- Couples a small gear motor to a toy robot's forearm through a spring-loaded slip coupling.
- Datum: the motor's front face; distances run along its shaft.
- Shaft: 3 mm, flat 1 mm from the axis from 2 mm onward, end at 10 mm.
- The arm's end face lies at 2.1 mm; nothing on the hub may touch it.
- Driven key: a plastic square with a 7.3 mm bore, its face at 3.6 mm. It has six notches between radii of 3.86 and 6.14 mm, 2.28 mm wide at the mouth and 0.84 mm deep, with flanks leaning 42°, and must be able to slide away from the motor.
- Behind the key's 1.8 mm web: a spring 5.95 mm long pressing with 20 N, a 0.3 mm shim and a DIN 6799 clip, size 6.
- Torque: 0.15 N m driving, about 0.2 N m when slipping.
- Greased, indoors. 120,000 a year.

The shaft's flat sets the material. It is 2.2 mm wide, and the hub can grip it over 6.3 mm. At 0.2 N m the pressure rises toward one edge of the flat to 200/(6.3 × 1.12²/3) = 76 MPa. That is more than moulded acetal bears, and well below the yield strength of die-cast zinc.

Die casting also forms the dogs, stem and flatted bore in one shot, which turning and milling could not match at 120,000 a year. The bore is straight and 3.03 mm in diameter, with its flat 1.02 mm from the axis, so that it slips on the 3 mm shaft and is held by retaining compound put in the bore. A press fit is too tight: at 2.98 mm, only 0.02 mm under the shaft, the bore would stretch by about 0.5%, twice what zinc bears before it yields. Yielding starts at about 100 MPa, so pressing the hub on would take at least 0.1 × 100 × 44 mm² = 440 N, and the small gear motor would have to bear that. A chamfer leads it on. Nothing on the shaft stops the hub short of the arm, so it is fitted to the bare motor, with a 2.4 mm gauge between the motor's front face and the flange until the compound has set.

The flange is 13 mm across and 1.2 mm thick, so it ends at 2.4 mm and clears the arm by 0.3 mm. Six dogs match the key's notches.

The 7.1 mm stem tapers by 1° to leave the mould and guides the sliding key. Its 0.74 mm groove for the clip starts 8.05 mm behind the dogs' base: web, spring and shim added up. Two slides form that groove.

The model, in CadQuery:

```python
"""Elbow hub. Slipped on the gear motor's flatted shaft, and held by retaining compound. Its dogs stand on Z = 0, and the motor lies above, with its front face at Z = 3.6."""

import math
import cadquery as cq

LEAD_IN = 0.4
ELBOW_RAMPS = (3.9, 6.1, 42)
ELBOW_FLANGE = 1.2
ELBOW_SEAT = 5.5
ELBOW_HUB_LONG = 10
KEY_WEB = 1.8
SHAFT_D = 7
CLUTCH_DOGS = 6
DOG_HIGH = 0.8
SPRING_FITTED = 5.95
SHIM = (7, 13, 0.3)
CLIP = (6, 12, 0.7)
GROOVE_WIDE = 0.74


def tan(degrees):
    return math.tan(math.radians(degrees))


def spun(points):
    """A body of revolution about Z from a closed outline of (radius, z) points."""
    return cq.Workplane("XZ").polyline(points).close().revolve(360, (0, 0), (0, 1))


def clutch_dog(ramps):
    """A ramp that rides out of its notch when a limb is forced."""
    inner, outer, lean = ramps
    long, wide = outer - inner, 2.2
    narrowing = 2 * DOG_HIGH * tan(lean)
    return (
        cq.Workplane("XY", origin=((inner + outer) / 2, 0, -DOG_HIGH))
        .rect(long - narrowing, wide - narrowing)
        .workplane(offset=DOG_HIGH)
        .rect(long, wide)
        .loft(ruled=True)
    )


def clip_groove(seat, reach=SHAFT_D):
    """For the DIN 6799 clip behind a spring that stands on that seat."""
    top = seat - SPRING_FITTED - SHIM[2]
    bottom = top - GROOVE_WIDE
    return spun([(CLIP[0] / 2, bottom), (reach, bottom), (reach, top), (CLIP[0] / 2, top)])


# flange and sleeve, both with draft
flange_r = ELBOW_RAMPS[1] + 0.4
sleeve_r = SHAFT_D / 2 + 0.06
hub = spun([
    (0, ELBOW_FLANGE),
    (flange_r - ELBOW_FLANGE * tan(2), ELBOW_FLANGE),
    (flange_r, 0),
    (sleeve_r, 0),
    (sleeve_r - ELBOW_HUB_LONG * tan(1), -ELBOW_HUB_LONG),
    (0, -ELBOW_HUB_LONG),
])

dog = clutch_dog(ELBOW_RAMPS)
for k in range(CLUTCH_DOGS):
    hub = hub.union(dog.rotate((0, 0, 0), (0, 0, 1), 360 * k / CLUTCH_DOGS))

# straight, and 0.03 loose on the N20's 3 mm shaft, for retaining compound
bore_r, flat = 1.515, 1.02
half_flat = math.sqrt(bore_r**2 - flat**2)
bore = (
    cq.Workplane("XY", origin=(0, 0, ELBOW_FLANGE))
    .moveTo(-half_flat, flat)
    .threePointArc((0, -bore_r), (half_flat, flat))
    .close()
    .extrude(-(ELBOW_FLANGE + ELBOW_SEAT))
)

# the chamfer at the bore's mouth
lead_in_deep = LEAD_IN + 0.05
lead_in = spun([
    (0, ELBOW_FLANGE),
    (1.5 + LEAD_IN, ELBOW_FLANGE),
    (1.5 + LEAD_IN - lead_in_deep, ELBOW_FLANGE - lead_in_deep),
    (0, ELBOW_FLANGE - lead_in_deep),
])

# the wider bore beyond the shaft's end
relief = spun([
    (0, -ELBOW_SEAT),
    (1.6, -ELBOW_SEAT),
    (1.6 + (ELBOW_HUB_LONG - ELBOW_SEAT) * tan(2), -ELBOW_HUB_LONG),
    (0, -ELBOW_HUB_LONG),
])

result = hub.cut(bore).cut(lead_in).cut(relief).cut(clip_groove(-KEY_WEB))
```
